This is the back half of the body of a 240 g toy robot that must survive 850 mm drops; 100,000 a year are needed, and it meets the front half on y = 0 (x from the middle, y back, z up from the floor). The front half reaches past that seam with tongues 0.7 high along the wall, and with prongs 2.6 high above and below each shoulder pivot. Four 2 mm screws from behind pull it onto 3.8 mm spigots, 0.8 high, at x ±14, z 42.5 and x ±9.6, z 69.6, and two from inside hold a backpack at x ±13.5, z 50.2. It shuts in two 8.3 mm shoulder pivots (x ±27.7, z 57.5, tilted 7 degrees), each with an O-ring 6 x 1.5 that is squeezed to hold the arm's pose, a hip pin 2 x 24 at y 8, z 31.5 (gripped by the hip frame, which has cheeks out to x ±12.4 and carries the lower two spigots), whose links fill x ±3 and must stop at 8 degrees, and a cell whose top pad ends at z 48.4 by the seam and may swell 0.6 (it lies on the hip frame's tray, which falls 0.55 degrees toward the back); the head grips a neck 28 wide up to z 73.5, and the legs' tops slant up at 25 degrees from x 5, z 22.3.

One moulding has to close the body and trap nearly everything in it, so each holding face must draw straight back along y. I mould it in ABS, which is tough in a fall, with a 1.6 mm wall.

The screws run in 4.3 mm wells and seat at y 2.2, leaving 1.4 mm of floor above the spigots' sockets. A flat shelf starts at z 49.0 by the seam, which leaves the cell its 0.6 mm there. Its draft lowers it to z 48.8 over the rear end of the pad (y 19), but the tray under the cell falls by the same 0.55 degrees, so the pad's top is at z 48.2 there and the 0.6 mm remains. A rib on the shelf's back stiffens it. Ledges at z 30.4, just below the hip pin, and walls at x ±12.6 keep the pin from dropping or sliding out. The links swing in a slot 6.4 mm wide, and its end at y 12.5 is their stop.

The back is curved, so each backpack screw gets a flat seat at y 21.8, half raised and half sunk. The underside rises at 26 degrees, a little steeper than the legs, so the gap opens outwards. Half the neck, with its flange, is part of the piece.

The part in FreeCAD (millimetres):

```python
"""Torso rear."""

import math

import FreeCAD as App
import Part
from FreeCAD import Vector

DRAFT, BORE_DRAFT = 0.75, 0.55
SKIN_DRAFT = math.tan(math.radians(0.9))
TORSO_WALL = 1.6
FIT = 0.1  # play at the laps, the prongs and the hip pin's ledge
CLEAR_D = 2.3
WELL_D = 4.3
WELL_WALL = 1.1
WELL_FLOOR = 1.4
TUBE_D = WELL_D + 2 * WELL_WALL
LAP_H, LAP_LIP = 0.7, 0.8  # at a seam, the inner part of one wall laps behind the lip of the other
FAR = 90  # beyond every shell

# z, half width, front y, back y, and the exponents of the front's and the back's curves
TORSO = (
    (19, 24, -19, 19, 2.5, 3), (24, 28, -24, 22.5, 2.5, 3), (32, 30.5, -28, 24.5, 2.6, 3), (42, 29.5, -29, 24.5, 2.7, 3),
    (52, 28, -26.5, 24.5, 2.8, 3), (60, 27, -23.5, 23.5, 3, 3), (64, 26.5, -21, 22, 3, 3), (64.3, 22, -17, 17, 3, 3), (64.3, 8, -5, 5, 3, 3))
CROTCH_Z, CROTCH_HALF, HIP_SLANT = 23, 5, 26
HIP_Z, KNEE_Z, LINK_Y, HIP_SWING = 31.5, 16.5, 8, 8
LINK_X, LINK_T, LINK_W, KNEE_W, LINK_HUB = 0.6, 2.4, 7.5, 6, 10.2
LINK_TAPER = math.asin((LINK_W - KNEE_W) / 2 / (HIP_Z - KNEE_Z))
PIN_D = 2
RUN = 0.2
FRAME_TOP = 38.4
FRAME_SIDE = 12.4
NECK_HALF, NECK_DEPTH, NECK_FLANGE, NECK_FLANGE_T, NECK_GRIP, NECK_TOP = 14, 10, 17, 2.4, 66.55, 73.5
NECK_RIB_X, NECK_LAND = 16.4, 64.64  # the head's floor lies on two lands, and its ribs wedge under the flange
BELLY_SCREW, NECK_SCREW, SPIGOT_D, SPIGOT_H = (14, 42.5), (9.6, 69.6), 3.8, 0.8
BELLY_LINE_Z, BELLY_LINE_X = 36.6, 17
PACK_SCREW, PACK_SEAT, PACK_SEAT_D = (13.5, 50.2), 21.8, 4.6  # a flat seat in the curved back, half raised and half sunk
CELL = (20, 31, 8)
CELL_SWELL = 0.6
FOAM_T = 1
CELL_TOP = FRAME_TOP + FOAM_T + CELL[2]
SHOULDER = (27.7, 57.5)
SHOULDER_TILT = 7
PIVOT_D = 8.3
PRONG_H = 2.6
SADDLE = (-6.8, -4)


def spot(axis, u, v, h):
    return Vector(h, u, v) if axis == "x" else Vector(u, h, v)


def rect(u, v, w, h, r=0):
    return span(u - w / 2, u + w / 2, v - h / 2, v + h / 2, r)


def span(u0, u1, v0, v1, r=0):
    (u0, u1), (v0, v1) = sorted((u0, u1)), sorted((v0, v1))
    return [(u0, v0, r), (u1, v0, r), (u1, v1, r), (u0, v1, r)]


def flipped(corners, s=-1):
    return [(s * u, v, r) for u, v, r in corners][::s]


def outline(axis, h, corners, grow=0):
    """A closed sketch through corners (u, v, radius), which run anticlockwise, grown all round."""
    runs = []
    for k, (u, v, r) in enumerate(corners):
        p = Vector(u, v, 0)
        before, after = corners[k - 1], corners[(k + 1) % len(corners)]
        a = (p - Vector(before[0], before[1], 0)).normalize()
        b = (Vector(after[0], after[1], 0) - p).normalize()
        turn = math.atan2(a.cross(b).z, a.dot(b))
        out = Vector(a.y + b.y, -a.x - b.x, 0).normalize()
        p = p + out * (grow / math.cos(turn / 2))
        r = max(r + math.copysign(1, turn) * grow, 0.2) if r else 0
        leg, bulge = r * abs(math.tan(turn / 2)), math.copysign(r / math.cos(turn / 2) - r, turn)
        runs.append([spot(axis, q.x, q.y, h) for q in (p - a * leg, p - out * bulge, p + b * leg)])
    edges = []
    for run, after in zip(runs, runs[1:] + runs[:1]):
        if (run[0] - run[2]).Length > 1e-6:
            edges.append(Part.Arc(*run).toShape())
        if (run[2] - after[0]).Length > 1e-6:
            edges.append(Part.LineSegment(run[2], after[0]).toShape())
    return Part.Wire(edges)


def pad(axis, corners, root, tip, grow=0, draft=DRAFT):
    """A drafted extrusion that has the sketch's size at its tip, and widens toward its root."""
    wider = abs(root - tip) * math.tan(math.radians(draft))
    return Part.makeLoft([outline(axis, root, corners, grow + wider), outline(axis, tip, corners, grow)], True, True)


def block(axis, corners, start, end, grow=0):
    return Part.Face(outline(axis, start, corners, grow)).extrude(spot(axis, 0, 0, end - start))


def narrowing(axis, corners, root, tip, grow=0):
    """A drafted extrusion that has the sketch's size at its root."""
    return pad(axis, corners, root, tip, grow - abs(root - tip) * math.tan(math.radians(DRAFT)))


def post(axis, at, d, root, tip):
    """A round boss or core pin, d across at its tip."""
    high = abs(tip - root)
    return Part.makeCone(d / 2 + high * math.tan(math.radians(DRAFT)), d / 2, high, spot(axis, *at, root), spot(axis, 0, 0, tip - root))


def hole(axis, at, d, start, end):
    return Part.makeCylinder(d / 2, abs(end - start), spot(axis, *at, start), spot(axis, 0, 0, end - start))


def both(*places):
    return [(s * u, v) for u, v in places for s in (1, -1)]


def blend(rows, t):
    """The row at t, 0 to 1, on the cubic B-spline that the rows steer."""
    spans = len(rows) - 3
    knots, k = [0] * 3 + list(range(spans + 1)) + [spans] * 3, min(int(t * spans), spans - 1)
    row = list(rows[k:k + 4])
    for level in (1, 2, 3):
        for j in range(3, level - 1, -1):
            f = (t * spans - knots[j + k]) / (knots[j + k + 4 - level] - knots[j + k])
            row[j] = [(1 - f) * p + f * q for p, q in zip(row[j - 1], row[j])]
    return row[3]


def on_skin(side, t, angle):
    """A point of the half on that side of the seam; the skin leans in from the seam all round, for draft."""
    z, half, y0, y1, low, high = blend(TORSO, t)
    n, c, s = (low, high)[side > 0], math.cos(angle), math.sin(angle)
    reach = (abs(c) ** n + max(s, 0) ** n) ** (-1 / n)
    depth = abs((y0, y1)[side > 0]) * reach * s
    widest, middle = max(row[1] for row in TORSO), (TORSO[0][0] + TORSO[-1][0]) / 2
    across = half * reach * c * (1 - SKIN_DRAFT * depth / widest)
    return Vector(across, side * depth, z - SKIN_DRAFT * depth * (z - middle) / (TORSO[-1][0] - middle))


def stations(side, fine=300):
    """Where the sections lie: at even steps along the skin, since a loft through uneven ones bulges."""
    rings = [[on_skin(side, i / fine, math.pi * k / 4) for k in range(5)] for i in range(fine + 1)]
    run = [0]
    for a, b in zip(rings, rings[1:]):
        run.append(run[-1] + sum((q - p).Length for p, q in zip(a, b)))
    steps = 4 * (len(TORSO) - 2)
    places = [0]
    for k in range(1, steps):
        s = run[-1] * k / steps
        i = sum(r <= s for r in run) - 1
        places.append((i + (s - run[i]) / (run[i + 1] - run[i])) / fine)
    return places + [1]


def skin(side, inset=0):
    """One half of the shell's outer body, or of the body that lies inset under it, lofted up z. It runs a little past the seam."""
    past, small, sections = 0.18, 1e-4, []
    angles = [-past, *(math.pi * k / 20 for k in range(21)), math.pi + past]
    for t in stations(side):
        points = []
        for a in angles:
            up = on_skin(side, min(t + small, 1), a) - on_skin(side, max(t - small, 0), a)
            along = on_skin(side, t, a + small) - on_skin(side, t, a - small)
            points.append(on_skin(side, t, a) - along.cross(up).normalize() * (inset * side))
        if t in (0, 1):
            points = [Vector(p.x, p.y, points[1].z) for p in points]
        curve = Part.BSplineCurve()
        curve.interpolate(Points=points, Parameters=angles)
        sections.append(Part.Wire([curve.toShape(), Part.makeLine(points[-1], points[0])]))
    return Part.makeLoft(sections, True, False, False, 8)


def surface(body, x, z):
    """The place on the back's skin, and its outward normal, straight behind (x, z)."""
    ray = Part.makeLine(Vector(x, 0, z), Vector(x, FAR, z))
    hit = max((v.Point for v in body.common(ray).Vertexes), key=lambda p: p.y)
    face = min(body.Faces, key=lambda f: f.distToShape(Part.Vertex(hit))[0])
    out = face.normalAt(*face.Surface.parameter(hit))
    return hit, out if out.y > 0 else out * -1


def seam_face(inset):
    """The section at the seam of the body that lies inset under the skin."""
    face = skin(-1, inset).common(Part.Face(outline("y", 0, span(-FAR, FAR, -FAR, 2 * FAR)))).Faces[0]
    return face.common(Part.Face(outline("y", 0, hip_vee(), -inset))).Faces[0]


def hip_level(x):
    return CROTCH_Z + (x - CROTCH_HALF) * math.tan(math.radians(HIP_SLANT))


def hip_vee():
    vee = [(CROTCH_HALF, CROTCH_Z, 5), (45, hip_level(45), 0), (45, FAR, 0)]
    return vee + flipped(vee)


def over_hips(lift=0):
    """All that lies more than lift above the torso's V-shaped underside."""
    return narrowing("y", hip_vee(), -1, 40, 0.02 - lift)


def at_shoulder(s, shape):
    """x runs along the shoulder's axis, from the arm's inner face: outward on the left (s = 1), inward on the right."""
    place = App.Placement(Vector(s * SHOULDER[0], 0, SHOULDER[1]), App.Rotation(Vector(0, 1, 0), -s * SHOULDER_TILT))
    return shape.transformed(place.toMatrix())


def crease(body, path, above, below, deep):
    """A V-shaped cut along points (x, z) of a skin, which runs out at both ends."""
    spots, wires = [surface(body, *p) for p in path], []
    for k, (p, out) in enumerate(spots):
        up = out.cross(spots[min(k + 1, len(spots) - 1)][0] - spots[max(k - 1, 0)][0]).normalize() * -1
        sink = deep if 0 < k < len(spots) - 1 else 0.35 * deep
        a = p - out * sink
        b = p + up * (1.5 * above) + out * (1.5 * deep - sink)
        c = p - up * (1.5 * below) + out * (1.5 * deep - sink)
        wires.append(Part.Wire([Part.makeLine(a, b), Part.makeLine(b, c), Part.makeLine(c, a)]))
    return Part.makeLoft(wires, True, False, False, 8)


def neck():
    land = [(NECK_FLANGE, 63.5, 0), (NECK_FLANGE, NECK_LAND, 0), (NECK_RIB_X - 0.6, NECK_LAND, 0), (NECK_RIB_X - 0.9, 64.35, 0), (NECK_HALF, 64.35, 0)]
    stem = [*land, (NECK_HALF, NECK_GRIP, 0), (NECK_FLANGE, NECK_GRIP, 0), (NECK_FLANGE, NECK_GRIP + NECK_FLANGE_T, 0.5), (NECK_HALF, NECK_GRIP + NECK_FLANGE_T, 0), (NECK_HALF, NECK_TOP, 1)]
    return narrowing("y", stem + flipped(stem), 0, NECK_DEPTH)


def neck_room():
    return pad("y", span(1.7 - NECK_HALF, NECK_HALF - 1.7, 60, FAR), -1, NECK_DEPTH - 1.5)


def hip_slot():
    """The links swing in it; its ends are their stops."""
    swing = math.radians(HIP_SWING) - LINK_TAPER
    end = LINK_Y + (HIP_Z - CROTCH_Z - 0.15) * math.tan(swing) + LINK_W / 2 / math.cos(swing)
    return pad("y", rect(0, CROTCH_Z, 2 * (LINK_X + LINK_T + RUN), 8), -1, end)


def torso_openings():
    return [hip_slot(), *[at_shoulder(s, hole("x", (0, 0), PIVOT_D + RUN, s * (SADDLE[0] - 0.2), s * 3)) for s in (1, -1)]]


def saddles():
    """The shoulders' inner bearings."""
    return [at_shoulder(s, narrowing("y", span(s * SADDLE[0], s * SADDLE[1], -PIVOT_D, 12), 30, 0, 0.3)) for s in (1, -1)]


def prongs(grow=0):
    """The front saddles reach past the seam in a flared fork, which squeezes the friction ring and holds the arm while the back goes on."""
    r = (PIVOT_D + RUN) / 2
    tine = [(-0.5, r + 0.01, 0), (PRONG_H - 1.2, r + 0.03, 0), (PRONG_H, r + 0.45, 0), (PRONG_H, r + 1.2, 0), (-0.5, r + 1.25, 0)]
    return [at_shoulder(s, block("x", [(y, way * z, 0) for y, z, _ in tine][::way], s * (SADDLE[0] + FIT - 3 * grow), s * (SADDLE[1] - FIT + 3 * grow), grow)) for s in (1, -1) for way in (1, -1)]


def frame_rails():
    """They guide the hip frame in, and shut its pins in from below and from the ends."""
    end, ledge = FRAME_SIDE + RUN, HIP_Z - PIN_D / 2 - FIT
    stairs = [(LINK_HUB + 0.5, 24, 0), (end + 1, 24, 0), (end + 1, HIP_Z + 1.2, 0), (end, HIP_Z + 1.2, 0), (end, ledge, 0), (LINK_HUB + 0.5, ledge, 0)]
    return [pad("y", flipped(stairs, s), 30, 5) for s in (1, -1)]


def torso_lap():
    """The rebates under the hips and up the flanks, which the front's tongues enter."""
    ring = seam_face(LAP_LIP).cut(seam_face(TORSO_WALL + 0.2))
    zones = [span(s * x0, s * x1, z0, z1) for s in (1, -1) for x0, x1, z0, z1 in ((5, 20, 20, 34), (24, 35, 39.5, 51))]
    strips = [strip for zone in zones for strip in ring.common(Part.Face(outline("y", 0, zone, 0.3))).Faces]
    return [strip.translated(Vector(0, -0.2, 0)).extrude(Vector(0, LAP_H + FIT + 0.2, 0)) for strip in strips]


def torso_half(inside, neck_posts):
    room = skin(1, TORSO_WALL).common(over_hips(TORSO_WALL))
    room = room.fuse(neck_room())
    room = room.cut([*inside, *neck_posts, *saddles(), *frame_rails()])

    body = skin(1)
    p = body.common(over_hips())
    p = p.cut(Part.makeBox(2 * FAR, FAR, 3 * FAR, Vector(-FAR, -FAR, -FAR)))
    p = p.fuse(neck()).removeSplitter()
    p = p.cut(room)
    p = p.cut(torso_openings())
    p = p.cut([*torso_lap(), *prongs(FIT)])
    x = BELLY_LINE_X
    for s in (1, -1):
        path = [(s * u, BELLY_LINE_Z) for u in (x, x + 3, x + 6, x + 8.5, x + 10.5, x + 11.8, x + 12.6)][::s]
        p = p.cut(crease(body, path, 0.45, 0.45, 0.35))
    return p


TORSO_SCREWS, TORSO_SEAT = both(BELLY_SCREW, NECK_SCREW), SPIGOT_H + WELL_FLOOR


def make_torso_rear():
    keeper = CELL_TOP + FOAM_T + CELL_SWELL  # a flat shelf over the cell, with a rib on its back
    tee = [(-6, keeper, 0.5), (6, keeper, 0.5), (6, keeper + 1.1, 0), (0.5, keeper + 1.1, 0), (0.5, keeper + 5, 0), (-0.5, keeper + 5, 0), (-0.5, keeper + 1.1, 0), (-6, keeper + 1.1, 0)]
    inside = [*[post("y", at, TUBE_D, 35, 0) for at in both(BELLY_SCREW)], *[post("y", at, PACK_SEAT_D, 35, PACK_SEAT) for at in both(PACK_SCREW)], pad("y", tee, 35, 0.5, 0, BORE_DRAFT)]
    posts = [pad("y", span(x - math.copysign(TUBE_D / 2, x), math.copysign(NECK_HALF - 0.6, x), z - TUBE_D / 2, z + TUBE_D / 2, 1), NECK_DEPTH - 0.5, 0) for x, z in both(NECK_SCREW)]
    p = torso_half(inside, posts)
    p = p.cut([*[post("y", at, WELL_D, 30, TORSO_SEAT) for at in TORSO_SCREWS], *[hole("y", at, SPIGOT_D + RUN, -1, SPIGOT_H) for at in TORSO_SCREWS]])
    p = p.cut([*[hole("y", at, CLEAR_D, -1, 4) for at in TORSO_SCREWS], *[hole("y", at, CLEAR_D, PACK_SEAT - 1, 30) for at in both(PACK_SCREW)]])
    p = p.cut([post("y", at, PACK_SEAT_D - RUN, PACK_SEAT - 2, PACK_SEAT) for at in both(PACK_SCREW)])
    return p.removeSplitter()


result = make_torso_rear()
Part.show(result)
```
